Two parallel 60 mm shafts, 160 mm apart, must turn at equal speed in opposite directions. One is the drive shaft of a wheelset turning stand and the other carries a support roller. The same gear is to fit both shafts.

Each shaft reaches 72 mm past its bearing collar. Its key is 18 x 11 x 45 mm, sunk 7 mm, with its middle 27 mm from the shaft's end. A cover lies 106 mm above the upper shaft's axis.

The motor gives 200 N m, with peaks of 400 N m. In the worst case one pair takes all of it, at 23 rpm and in both directions. The gears are greased and hooded, but water is near. Four per stand, twelve a year. They must come off for bearing changes.

Equal speed at 160 mm centres means a 160 mm pitch diameter on both. Module 5 with 32 teeth gives that, and the 170 mm tip circle clears the cover by 21 mm.

At the 400 N m peak the tooth force is 5 kN. On a 45 mm face that bends the teeth by about 60 MPa, which C45 takes without hardening. The blank is turned, the keyway broached and the teeth hobbed, which suits a dozen a year with no special tool.

A 100 mm hub adds 25 mm, so the 70 mm bore covers the whole key. At peak the key's straight part presses the hub with 13.3 kN / (4 x 27) = 123 MPa. An M10 set screw through the hub bears on the key, which holds the gear endwise and lets it come off. A tooth stands over the keyway, so every gear is cut in the same position to its key.

The part in CadQuery (millimetres):

```python
"""Drive gear."""

from math import acos, atan2, cos, hypot, pi, radians, sin, tan
import cadquery as cq

KEY = {25: (8, 7, 4), 35: (10, 8, 5), 50: (14, 9, 5.5), 60: (18, 11, 7)}  # by shaft: width, height, depth in the shaft
LEAD = 0.5
SHAFT_D = 60
GEAR_M = 5
GEAR_TEETH = 32
GEAR_W = 45
GEAR_HUB = (100, 25)


def keyway_top(shaft):
    return shaft / 2 + KEY[shaft][1] - KEY[shaft][2] + 0.3


def toothed_disc(module, teeth, width):
    """20 degree involute teeth, one of them on +x."""
    pitch_r, backlash = module * teeth / 2, 0.05 * module
    base, tip, root = pitch_r * cos(radians(20)), pitch_r + module, pitch_r - 1.25 * module
    hob_tip, run_out = pi * module / 4 - 1.25 * module * tan(radians(20)) + backlash / 2, 1.25 * module / tan(radians(20))
    foot = hypot(root, run_out)

    def involute(r):
        roll = acos(base / r)
        return r, (pi * module / 2 - backlash) / (2 * pitch_r) + tan(radians(20)) - radians(20) - tan(roll) + roll

    def at(place, tooth, way):
        angle = 2 * pi * tooth / teeth + way * place[1]
        return place[0] * cos(angle), place[0] * sin(angle)

    flank = [involute(foot + (tip - foot) * (k / 5) ** 1.5) for k in range(6)]
    blend = [(hypot(root, s), pi / teeth - (hob_tip - s - 0.14 * module * (1 - s / run_out)) / pitch_r - atan2(s, root)) for s in (0, run_out / 3, run_out / 1.5)] + flank[:1]

    gear = cq.Workplane("XY").moveTo(*at(blend[0], 0, -1))
    for k in range(teeth):
        gear = (
            gear
            .spline([at(place, k, -1) for place in blend[1:]], includeCurrent=True)
            .spline([at(place, k, -1) for place in flank[1:]], includeCurrent=True)
            .threePointArc(at((tip, 0), k, 1), at(flank[-1], k, 1))
            .spline([at(place, k, 1) for place in flank[-2::-1]], includeCurrent=True)
            .spline([at(place, k, 1) for place in blend[-2::-1]], includeCurrent=True)
            .threePointArc(at((root, 0), k + 0.5, 1), at(blend[0], k + 1, -1))
        )
    return gear.close().extrude(width)


module = GEAR_M
teeth = GEAR_TEETH
width = GEAR_W
hub = GEAR_HUB
bore = SHAFT_D
screw = 10

gear = (
    toothed_disc(module, teeth, width)
    .union(cq.Workplane("XY", origin=(0, 0, width)).circle(hub[0] / 2).extrude(hub[1]))
    .cut(cq.Workplane("XY").circle(bore / 2).extrude(width + hub[1]))
)
gear = gear.edges("%CIRCLE").edges(cq.selectors.RadiusNthSelector(0)).chamfer(LEAD)

keyway = cq.Workplane("XY").box(keyway_top(bore), KEY[bore][0], width + hub[1], centered=(False, True, False))
screw_hole = cq.Workplane("YZ", origin=(0, 0, width + hub[1] / 2)).circle(screw / 2).extrude(hub[0])

result = gear.cut(keyway).cut(screw_hole)
```
